Front half of the skin over a humanoid robot's right hip, above the joint where the thigh twists. Datum: hip centre, where pitch and roll axes cross; the body's middle lies toward +x, the front toward -y.

- The cover moves with the thigh's yoke. The yoke's foot fills x ±29, y from -46 to 26, z from -127 to -115. Its upright stands at y = -32 to -46, 29 mm round the roll axis, with a cable plug on it out to y = -52.
- A rear half cover meets it at y = 0.
- Below z = -127 the thigh's cover turns by ±158°; its rim is a 122 mm circle.
- Inside sits the hip's roll unit: 50.4 mm radius, y ±31, with a tongue over its top that stands out to 51.9 mm at y ±17, and a neck toward +x that ends in a dish of 62 mm radius at x = 59 to 69.
- The leg swings 14° inward and 167° outward about the roll axis, past that neck and dish and the pelvis beyond them, a drum of 62 mm radius from x = 69.5 on.
- Knocks are the only load.
- 150 a year.

The leg swings through 181° about a unit that stays behind, so the cover has to be a fork that is open above and toward the body. That shape, with ribs inside, is printed in PA12 powder with a 2.4 mm wall. A mould for 150 a year would need several slides.

The lower rim is round, 122 mm across, and stops 0.25 mm above the joint plane, so it lines up with the thigh at every twist. A rib right at the rim, almost 6 mm high, fits round the yoke's foot. The foot's sides are straight, so a plain rib holds the cover's height only by friction, and a knock that shifts it down by 0.5 mm lays the rim on the turning thigh cover. So two pegs, 4 mm across and 3 mm long, stand on the rib's edge at y = -46, at x = ±20 and z = -123.5, and enter the yoke. Their play lets the cover drop by 0.1 mm, which leaves 0.4 mm above the thigh cover. The yoke's designer is asked for the holes, 4.2 mm across and 3.5 mm deep, two in front and two at y = 26, and the rear half's designer for the same two pegs there.

Behind the front wall the inside is cleared to y = -32.5, and to 51.6 mm round the roll axis. The tongue stands out a little further, but the cover is hollow where it swings: no wall there comes nearer to the axis than 65 mm. On the body's side the opening reaches down to z = -90, so that the neck can dip in when the leg swings inward. Outside it stops at z = -34. A flat cap at y = -64 covers yoke and plug.

Three bosses at the seam have 2.3 mm pilot holes for screws that come from the rear half, so no screw shows in front.

The model, in build123d:

```python
"""Right hip front cover."""

import math
from functools import cache
from typing import NamedTuple
from build123d import *

HIP_X = 137
HIP_TO_SEAM = 127
RANGES = {"hip pitch": (-154, 154), "hip roll": (-14, 167), "hip yaw": (-158, 158), "knee": (0, 120), "ankle pitch": (-30, 45), "ankle roll": (-15, 15),
          "waist yaw": (-155, 155), "waist roll": (-25, 25), "waist pitch": (-20, 20),
          "shoulder pitch": (-115, 175), "shoulder roll": (-5, 170), "arm yaw": (-145, 145), "elbow": (0, 135), "forearm twist": (-145, 145),
          "wrist": (-40, 40), "finger": (0, 80), "thumb": (-35, 25)}
PITCH = {2: 0.4, 2.5: 0.45, 3: 0.5, 4: 0.7, 5: 0.8}
CLEARANCE = {2: 2.4, 2.5: 2.9, 3: 3.4, 4: 4.5, 5: 5.5}
CAP_HEAD = {2: (3.8, 1.5), 2.5: (4.5, 2), 3: (5.5, 2.5), 4: (7, 3), 5: (8.5, 4)}  # ISO 4762: head, key
COUNTERBORE = {2.5: 5.2, 3: 6.2, 4: 7.8, 5: 9.4}
SUNK_HEAD = 2.24  # ISO 10642: head over thread
TAPPING_D, TAPPING_PILOT, TAPPING_CLEAR, TAPPING_LENGTH, TAPPING_GRIP = 2.9, 2.3, 3.3, 13, 4
WALL = 2.4
SEAM = 0.5
BOSS = 9.4
WELL = 7
SCOOP = 15
LAND = 1  # left where a cut runs out through a cover's wall at a flat angle
LEAN = 3.5
FAR = 400


class Gears(NamedTuple):
    """One row of a reducer, in teeth. A row without a sun is the second step of the first row's planets, and its ring is the output."""
    module: float
    sun: int
    planet: int
    ring: int
    count: int


class Drive(NamedTuple):
    """One size of joint module. Its output face lies on z = 0 and its housing reaches down from there."""
    name: str
    d: float  # housing
    nose: float  # pilot round the output bearing
    plate: float  # thickness of the frame plate that the nose sits in
    mount: tuple  # thread, circle, screw length
    output: tuple  # thread, circle, dowel
    pilot: float
    bearing: tuple  # crossed rollers: bore, outside, width
    gear: tuple  # ring gear: bore at the bearing, outside, width, width of the first row, screw circle, thread
    rows: tuple  # at the motor, at the output
    efficiency: float
    stator: tuple  # outside, bore, stack, end winding, bare rim
    rotor_bore: float
    ball_bearing: tuple  # name, bore, outside, inner ring's outside
    tube: tuple  # outside, wall
    lid_screw: float
    leads: float  # the three phase leads in their sleeve
    board: tuple  # outside, bore, screw circle
    nonius: tuple  # the rotor's encoder disc: outside, the circle between its two tracks, pole width
    torque: tuple  # motor: lasting and peak N m, rpm
    grams: tuple  # stator, rotor, ring gear, carriers, sun shaft, output bearing

    bearing_top = property(lambda s: -3)
    bearing_end = property(lambda s: s.bearing_top - s.bearing[2])
    shoulder = property(lambda s: -1 - s.plate)
    gear_end = property(lambda s: s.bearing_end - s.gear[2])
    stage = property(lambda s: s.gear_end + s.gear[3])
    gear_seat = property(lambda s: s.gear_end + s.gear[5] + GEAR_FLANGE)
    stack_top = property(lambda s: s.gear_end - 1 - s.stator[3])
    rear = property(lambda s: s.stack_top - s.stator[2] - s.stator[3] - WINDING_GAP - SPIGOT)
    board_z = property(lambda s: s.rear - SHIELD)
    board_back = property(lambda s: s.board_z - THERMAL_PAD)
    board_face = property(lambda s: s.board_back - BOARD)
    recess = property(lambda s: s.nonius[0] + 1)
    shaft_end = property(lambda s: s.board_z + 0.2)
    seal_land = property(lambda s: max(s.ball_bearing[1] + 2, math.ceil(s.rows[0].module * (s.rows[0].sun + 2)) + 1))  # the sun's teeth pass the lip
    gear_spigot = property(lambda s: s.gear[1] - 0.6)
    length = property(lambda s: LID_DEPTH - s.board_z)
    flanged = property(lambda s: s.length + REAR_FLANGE)
    waist = property(lambda s: s.stator[0] + 3.5)
    band = property(lambda s: s.shoulder - s.mount[2] + s.plate - 6)
    rim = property(lambda s: s.rear + 8)
    hub_end = property(lambda s: s.stack_top - 0.5)
    hub_seat = property(lambda s: s.ball_bearing[1] + 0.6)  # knurled, and larger than the bearings' seat that the hub passes
    balls = property(lambda s: s.rear + 1.5)
    lid_circle = property(lambda s: (s.d + s.stator[0]) / 2)
    cup = property(lambda s: s.lid_circle - CAP_HEAD[s.lid_screw][0] - 0.4)
    winding_room = property(lambda s: s.stator[0] - 2 * s.stator[4] + 2)
    sun_bore = property(lambda s: s.tube[0] + 0.6)
    tube_end = property(lambda s: s.board_face - 1.5)
    stepped = property(lambda s: not s.rows[1].sun)
    output_part = property(lambda s: "output gear" if s.stepped else "planet carriers")

    @property
    def ratio(self):
        first, second = self.rows
        to_planets = 1 + first.ring / first.sun
        return round(to_planets / (1 - first.ring * second.planet / (first.planet * second.ring)) if self.stepped else to_planets * (1 + second.ring / second.sun), 2)


SHIELD = 2
SPIGOT = 0.8
LID_DEPTH = 7
REAR_FLANGE = 6
FLANGE = 5
PILOT_HIGH = 2
WINDING_GAP = 1.2
BOARD = 1.6
GEAR_FLANGE = 2
THERMAL_PAD = 0.3
LARGE = Drive("Large", 94, 72, 7, (4, 83, 14), (5, 40, 4), 16, (50, 66, 8), (62.5, 70, 16, 4, 76.5, 3), (Gears(0.5, 26, 52, 130, 3), Gears(0.6, 24, 42, 108, 3)), 0.94,
              (85, 63, 13, 5.5, 2.2), 51, ("6802", 15, 24, 17.9), (9, 0.5), 2.5, 4.6, (80, 21, 60), (44.5, 36.7, 2), (1.4, 3.9, 2400), (332, 120, 90, 190, 28, 80))
X, Y, Z = Vector(1, 0, 0), Vector(0, 1, 0), Vector(0, 0, 1)
SIDE = Plane.YZ  # sketches in (y, z), raised along +x
FRONT = Plane.XZ  # sketches in (x, z), raised along -y
TOP = Plane.XY
CUT = Mode.SUBTRACT


def facing(origin, z_dir, x_dir):
    return Plane(origin, x_dir=x_dir, z_dir=z_dir)


def polar(r, degrees, x=0, y=0):
    return x + r * math.cos(math.radians(degrees)), y + r * math.sin(math.radians(degrees))


def circle_of(count, d, start=0):
    return [polar(d / 2, start + k * 360 / count) for k in range(count)]


def outline(*corners):
    """A polygon of corners (x, y) or (x, y, fillet radius)."""
    spots, runs = [Vector(c[0], c[1]) for c in corners], []
    for k, corner in enumerate(corners):
        p = spots[k]
        a, b = (spots[k - 1] - p).normalized(), (spots[(k + 1) % len(spots)] - p).normalized()
        r, half = (*corner, 0)[2], math.acos(a.dot(b)) / 2
        runs.append([p + a * (r / math.tan(half)), p + (a + b).normalized() * (r / math.sin(half) - r), p + b * (r / math.tan(half))] if r else [p])
    return joined(runs)


def belt(*circles):
    """The outline that a belt takes round circles (x, y, r), anticlockwise."""
    ways = [math.degrees(math.atan2(b[1] - a[1], b[0] - a[0]) - math.acos((a[2] - b[2]) / math.dist(a[:2], b[:2]))) for a, b in zip(circles, (*circles[1:], circles[0]))]
    sweeps = [(ways[k - 1], (ways[k] - ways[k - 1]) % 360) for k in range(len(circles))]
    return joined([[Vector(polar(r, start + sweep * f, x, y)) for f in ((0, 0.5, 1) if r else (0,))] for (x, y, r), (start, sweep) in zip(circles, sweeps)])


def joined(runs):
    edges = []
    for run, after in zip(runs, (*runs[1:], runs[0])):
        if len(run) == 3:
            edges.append(Edge.make_three_point_arc(*run))
        if (after[0] - run[-1]).length > 1e-6:
            edges.append(Edge.make_line(run[-1], after[0]))
    return Face(Wire(edges))


def both(*corners):
    """A symmetric outline from its +x half."""
    return outline(*corners, *((-c[0], *c[1:]) for c in corners[::-1] if c[0]))


def rect(x0, x1, y0, y1, r=0):
    return outline((x0, y0, r), (x1, y0, r), (x1, y1, r), (x0, y1, r))


def disc(r, x=0, y=0):
    return Face(Wire(Edge.make_circle(r, Plane((x, y, 0)))))


def prism(plane, sketch, z0=-FAR, z1=FAR):
    return Solid.extrude(plane.offset(z0) * sketch, plane.z_dir * (z1 - z0))


def slab(plane, sketch, z0=-FAR, z1=FAR, mode=Mode.ADD):
    extrude(plane.offset(z0) * sketch, amount=z1 - z0, dir=plane.z_dir, mode=mode)


def turn(*profile, plane=TOP, mode=Mode.ADD):
    """Revolves corners (diameter, z) or (diameter, z, chamfer) about the plane's z."""
    spots, points = [Vector(c[0] / 2, c[1]) for c in profile], []
    for k, c in enumerate(profile):
        points += [spots[k] + (spots[j % len(spots)] - spots[k]).normalized() * c[2] for j in (k - 1, k + 1)] if len(c) > 2 else [spots[k]]
    revolve(plane.location * (Plane.XZ * joined([[p] for p in points])), Axis(plane.origin, plane.z_dir), mode=mode)


def holes(plane, points, d, z0=-FAR, z1=FAR, mode=CUT):
    with Locations(*(plane.location * Pos(x, y, min(z0, z1)) for x, y in points)):
        Cylinder(d / 2, abs(z1 - z0), align=(Align.CENTER, Align.CENTER, Align.MIN), mode=mode)


class Screws(NamedTuple):
    """Screws that draw two pieces together. The plane lies between the two, with the heads on its +z side."""
    plane: Plane
    points: list
    m: float
    grip: float
    length: float
    sunk: bool = False
    lock: str = "thread lock"

    @property
    def piece(self):
        return "Cover screw" if self.m == TAPPING_D else f"{'Sunk' if self.sunk else 'Cap'} screw M{self.m}x{self.length}, {self.lock}"

    def moved(self, place):
        return self._replace(plane=Plane(place * self.plane.location))

    def clear(self, thick=None):
        """Clearance holes; in a piece thicker than the grip they are counterbored."""
        holes(self.plane, self.points, CLEARANCE.get(self.m, TAPPING_CLEAR), 0, thick or self.grip)
        if thick and not self.sunk:
            holes(self.plane, self.points, COUNTERBORE.get(self.m, WELL), self.grip, thick)
        if self.sunk:
            head = SUNK_HEAD * self.m
            with Locations(*(self.plane.location * Pos(x, y, self.grip) for x, y in self.points)):
                Cone(self.m / 2, head / 2, (head - self.m) / 2, align=(Align.CENTER, Align.CENTER, Align.MAX), mode=CUT)

    def tap(self, through=None):
        """Tapped holes: two pitches past the screw's tip, and drilled two deeper."""
        if self.m == TAPPING_D:
            return holes(self.plane, self.points, TAPPING_PILOT, self.grip - self.length - 1, 0)
        depth = self.length - self.grip + 2 * PITCH[self.m]
        holes(self.plane, self.points, self.m, -(through or depth), 0)
        if not through:
            holes(self.plane, self.points, self.m - PITCH[self.m], -depth - 2 * PITCH[self.m], 0)

    def threads(self, depth):
        return [{"male": False, "d": self.m, "pitch": PITCH[self.m], "from": list(self.plane.from_local_coords((x, y, 0))), "to": list(self.plane.from_local_coords((x, y, -depth)))} for x, y in self.points]


def quarter(seat):
    """The seat turned through a right angle, so that its dowel lies on the plane of symmetry of a piece that serves both sides."""
    return facing(seat.origin, seat.z_dir, seat.y_dir)


def stock_length(most):
    return max(n for n in (4, 5, 6, 8, 10, 12, 14, 16, 20, 25, 30) if n <= most)


def output_holes(d):
    return circle_of(6, d.output[1], 30)


def output_screws(d, seat, grip):
    """From a link, through the output flange, into the carrier."""
    return Screws(seat, output_holes(d), d.output[0], grip, stock_length(grip + FLANGE + 7.5))


HIP_FACE = 68
HIP_PITCH = facing((HIP_FACE - HIP_X, 0, 0), X, Z)
HIP_ROLL = facing((0, -32, 0), -Y, Z)


class Bracket(NamedTuple):
    drive: Drive
    pitch: Plane
    roll: Plane
    foot: float
    half: float

    face = property(lambda s: s.pitch.origin.X)
    front = property(lambda s: -s.roll.origin.Y - 1)
    ring = property(lambda s: s.drive.d / 2 + 1)
    screws = property(lambda s: output_screws(s.drive, quarter(s.pitch), s.foot))

    def shape(self, grow=0):
        return belt((0, 0, self.ring + grow), (self.face + self.foot, self.half, grow), (self.face + self.foot, -self.half, grow))


HIP = Bracket(LARGE, HIP_PITCH, HIP_ROLL, 10, 30)
YOKE_HALF = 29
YOKE_CHEEK = 14
YOKE_BACK = 26
PEG, PEG_LONG, PEG_X, PEG_Z = 4, 3, 20, -123.5  # they enter the yoke's front and hold the cover's height


def section(z, x0, x1, y0, y1, n, side=0, count=20):
    """With side it is the outline of a moulded front (-1) or rear (1) half, whose flanks lean in from the seam at y = 0."""
    points = []
    if side:
        y1 = y1 if side > 0 else -y0
        y0 = -y1
    for k in range(count):
        c, s = polar(1, 128 + k * 360 / count)
        r = (abs(c) ** n + abs(s) ** n) ** (-1 / n)
        y = (y0 + y1 + (y1 - y0) * r * s) / 2
        points.append(((x0 + x1) / 2 + ((x1 - x0) / 2 - side * y * math.tan(math.radians(LEAN))) * r * c, y, z))
    return Wire(Edge.make_spline(points, periodic=True, parameters=list(range(count + 1))))


def even(rows, count):
    """Rows at even steps, on curves through the given ones that never overshoot them."""
    steps = [math.hypot(b[0] - a[0], max(abs(v - u) for u, v in zip(a[1:5], b[1:5]))) for a, b in zip(rows, rows[1:])]
    rates = [[(v - u) / h for u, v in zip(a, b)] for a, b, h in zip(rows, rows[1:], steps)]
    slopes = [rates[0], *([2 * p * q / (p + q) if p * q > 0 else 0 for p, q in zip(a, b)] for a, b in zip(rates, rates[1:])), rates[-1]]
    out = []
    for i in range(count):
        s, k = i * sum(steps) / (count - 1), 0
        while k < len(steps) - 1 and s > steps[k]:
            s, k = s - steps[k], k + 1
        t, h = s / steps[k], steps[k]
        out.append([(1 + 2 * t) * (1 - t) ** 2 * a + t * (1 - t) ** 2 * h * p + t * t * (3 - 2 * t) * b + t * t * (t - 1) * h * q for a, b, p, q in zip(rows[k], rows[k + 1], slopes[k], slopes[k + 1])])
    return out


@cache
def body(rows, wall=0.0, closed=(), count=12, side=0):
    """The solid through rows, or with wall what lies that far inside it (outside, if negative). The room runs out through an end unless that is closed."""
    rows = even(rows, count)
    if wall:
        inner = []
        for k, row in enumerate(rows):
            a, b = rows[max(k - 1, 0)], rows[min(k + 1, count - 1)]
            slopes = [(b[i] - a[i]) / (b[0] - a[0]) * (1 if i % 2 else -1) for i in range(1, 5)]
            lean = sum(slopes) / 4
            drop = wall * lean / math.hypot(1, lean)
            if k == 0:
                drop = -wall if "bottom" in closed else 0.5
            elif k == count - 1:
                drop = wall if "top" in closed else -0.5
            inner.append([row[0] - drop, *(row[i + 1] + (wall * math.hypot(1, m) - m * drop) * (-1 if i % 2 else 1) for i, m in enumerate(slopes)), row[5]])
        rows = inner
    return Solid.make_loft([section(*row, side) for row in rows])


def seam_screws(plane, points):
    """Screws that close two half covers; the plane is their seam, and the wells lie on its +z side."""
    return Screws(plane, points, TAPPING_D, TAPPING_GRIP, TAPPING_LENGTH)


def hollow(outside, room, screws, *ribs, scoops=2):
    """A cover's wall with its ribs, bosses and screw holes. The wells of the first screws are scoops, open toward the skin; the others open toward it from where their wall has thinned to a land."""
    outward = lambda d, x, y: belt((x, y, d / 2), (x + math.copysign(SCOOP, x), y, d / 2))
    add(outside)
    add(room.cut(*ribs).cut(*(prism(screws.plane, outward(BOSS, x, y)) for x, y in screws.points)), mode=CUT)
    for k, (x, y) in enumerate(screws.points):
        brink = Axis(screws.plane.from_local_coords((x + math.copysign(WELL / 2 + LAND, x), y, 0)), screws.plane.z_dir)
        mouth = screws.grip if k < scoops else math.floor(max((p - brink.position).dot(brink.direction) for p, _ in outside.find_intersection_points(brink)))
        add([prism(screws.plane, outward(WELL, x, y), mouth), prism(screws.plane, disc(WELL / 2, x, y), screws.grip)], mode=CUT)
    screws.clear()
    screws.tap()


def half(whole, screws, side, seam=SEAM):
    """One half of a cover. The seam stays open, so that the screws draw the ribs tight on the frame."""
    with BuildPart() as part:
        add(whole)
        slab(screws.plane, rect(-FAR, FAR, -2 * FAR, 2 * FAR), *sorted((side * seam / 2, side * FAR)), Mode.INTERSECT)
    return part.part


def level(z0, z1):
    return prism(TOP, rect(-FAR, FAR, -FAR, FAR), z0, z1)


def spun(*profile, plane=TOP):
    with BuildPart() as part:
        turn(*profile, plane=plane)
    return part.part


FROM_BEHIND = facing((0, 0, 0), Y, -X)
HIP_DISH = (62, 55)


def fork_cuts(b, radii, inward, inner_depth, outer_depth, trim):
    """Opens the top of a limb into a fork that clears a bracket's covers; inward is how far the bracket's neck dips toward the limb. The trim leaves a land where the dish's room runs out through the wall."""
    wide, top = b.front + 1.5, b.face + b.foot + 1
    slab(FRONT, disc(b.ring + WALL + 1.2), 0.2 - wide, wide - 0.2, CUT)
    slab(SIDE, rect(-wide, wide, -outer_depth, FAR, 8), mode=CUT)
    for opening in (rect(-wide, wide, -inner_depth, FAR, wide - 6), both(*trim)):
        slab(SIDE, opening, -FAR, -b.ring / 2, CUT)
    turn((0, top), (2 * radii[1] + 3, top), (2 * radii[0] + 4, b.face + 2), (2 * radii[0] + 4, b.face - 20), (0, b.face - 20), plane=SIDE.rotated((0, -inward, 0)), mode=CUT)


HIP_COVER = ((SEAM / 2 - HIP_TO_SEAM, -61, 61, -61, 61, 2), (-95, -60, 64, -63, 63, 2.3), (-55, -59, 66, -64, 64, 2.7), (0, -56, 59, -63, 63, 3.2),
             (20, -52, 54, -62, 62, 3.3), (38, -41, 43, -59, 59, 3.3), (50, -26, 28, -54, 54, 3.2), (56, -10, 12, -46, 46, 3))
HIP_TRIM = ((30, -66), (45, -49, 2), (39, -33), (30, -19))
HIP_COVER_SCREWS = seam_screws(FROM_BEHIND, [(-55, -104), (52, -108), (-57, -66)])


@cache
def hip_cover():
    rib = level(-HIP_TO_SEAM - 1, 6 - HIP_TO_SEAM) - prism(TOP, rect(-YOKE_HALF, YOKE_HALF, HIP_ROLL.origin.Y - YOKE_CHEEK, YOKE_BACK))
    edge = YOKE_CHEEK - HIP_ROLL.origin.Y
    pegs = [prism(FRONT, disc(PEG / 2, x, PEG_Z), edge - PEG_LONG, edge + 1) for x in (-PEG_X, PEG_X)]  # rooted 1 deep in the rib
    caps = [spun((0, 50), (84, 50), (84, 55), (46, 63.9), (0, 63.9), plane=facing((0, 0, 0), Y * way, X)) for way in (1, -1)]  # flat caps over the roll axis
    with BuildPart() as part:
        hollow(body(HIP_COVER, count=16) + caps, body(HIP_COVER, WALL, ("top",), 16), HIP_COVER_SCREWS, rib, *pegs)
        fork_cuts(HIP, HIP_DISH, -RANGES["hip roll"][0], 90, 34, HIP_TRIM)
    return part.part


@cache
def make_left_hip_front_cover():
    return half(hip_cover(), HIP_COVER_SCREWS, -1)


def through(d, link, seat, outward, off=0):
    """Along a drive's cable tube; outward is toward its flange."""
    stops = [(seat.from_local_coords((off, 0, z)), seat.z_dir * (1 if outward else -1)) for z in (d.tube_end + 1, PILOT_HIGH - 1)]
    return (link, *(stops if outward else stops[::-1]))


left = make_left_hip_front_cover()

with BuildPart() as right:
    add(left)
    mirror(about=SIDE, mode=Mode.REPLACE)

result = right.part
```
